In the floor of a small piston pump, a ball valve lets liquid out downward. This part is the seat above the ball. Depths count from the floor's surface.
- Port: M10×0.75, threaded for 4.2 mm, with a flat bottom at 5.5 mm. A 5.5 mm chamber for the ball opens below it.
- A 6.5×1 O-ring at the port's bottom seals the part.
- A spring lifts the 4 mm glass ball with 0.07 N. Closed, the ball's centre must lie at 6.4 mm, and the valve should open at about 0.1 bar.
- The piston stops 0.3 mm above the floor, so nothing may stand proud.
- Cleaning: out from above, with a simple hand tool.
- Flow 1.3 mL/s; pressure 0.5 bar, or 2.4 bar when the motor stalls.
- Contact with ethanol, salt solutions, dilute acids and bases at 10 to 40 °C.
- Quantity: 3,000 a year.

The seat has to seal in two places, against the ball and against the port, and still unscrew. I make it a threaded plug with a 2.5 mm hole, moulded in ETFE, which the reagents don't attack.

A 45° chamfer under the hole meets the ball on a circle 2.8 mm across. The valve then opens at 0.07 N / 6.3 mm² = 0.011 N/mm², or 0.11 bar.

A nose 6.6 mm across lands on the port's bottom and sets the ball's height. Round it, a step leaves 0.8 mm for the 1 mm O-ring, which is 20% squeeze whatever the tightening torque.

The top carries a hexagon socket for a 5 mm key, as there is no room for a head above the floor. The top lies 0.4 mm below the floor. The mould's gate is there, clear of seat and thread, and its stub can't reach the piston.

The model, in FreeCAD:

```python
"""Outlet seat."""

import math

import FreeCAD as App
import Part
from FreeCAD import Vector

GATE_SINK = 0.4
WAY_D = 2.5
SEAT_PORT = (10, 0.75, 5.5, 4.2)
SEAT_NOSE_D = 6.6
VALVE_SEAL_H = 0.8
SEAT_TOP = -GATE_SINK


def turned(*profile):
    """A solid of revolution about z."""
    points = [Vector(x, 0, z) for x, z in profile]
    face = Part.Face(Part.makePolygon(points + points[:1]))
    return face.revolve(Vector(0, 0, 0), Vector(0, 0, 1), 360)


d, _, depth, _ = SEAT_PORT
seat = turned((1.9, -depth), (SEAT_NOSE_D / 2, -depth), (SEAT_NOSE_D / 2, VALVE_SEAL_H - depth), (4.5, VALVE_SEAL_H - depth), (4.55, -4.2),
              (d / 2, -3.8), (d / 2, SEAT_TOP), (WAY_D / 2, SEAT_TOP), (WAY_D / 2, 1.9 - WAY_D / 2 - depth))

corner_r = 2.53 / math.cos(math.pi / 6)  # for a 5 mm key
corners = [Vector(corner_r * math.cos(i * math.pi / 3), corner_r * math.sin(i * math.pi / 3), 0) for i in range(6)]
socket = Part.Face(Part.makePolygon(corners + corners[:1])).extrude(Vector(0, 0, -2.5))

result = seat.cut(socket)
Part.show(result)
```
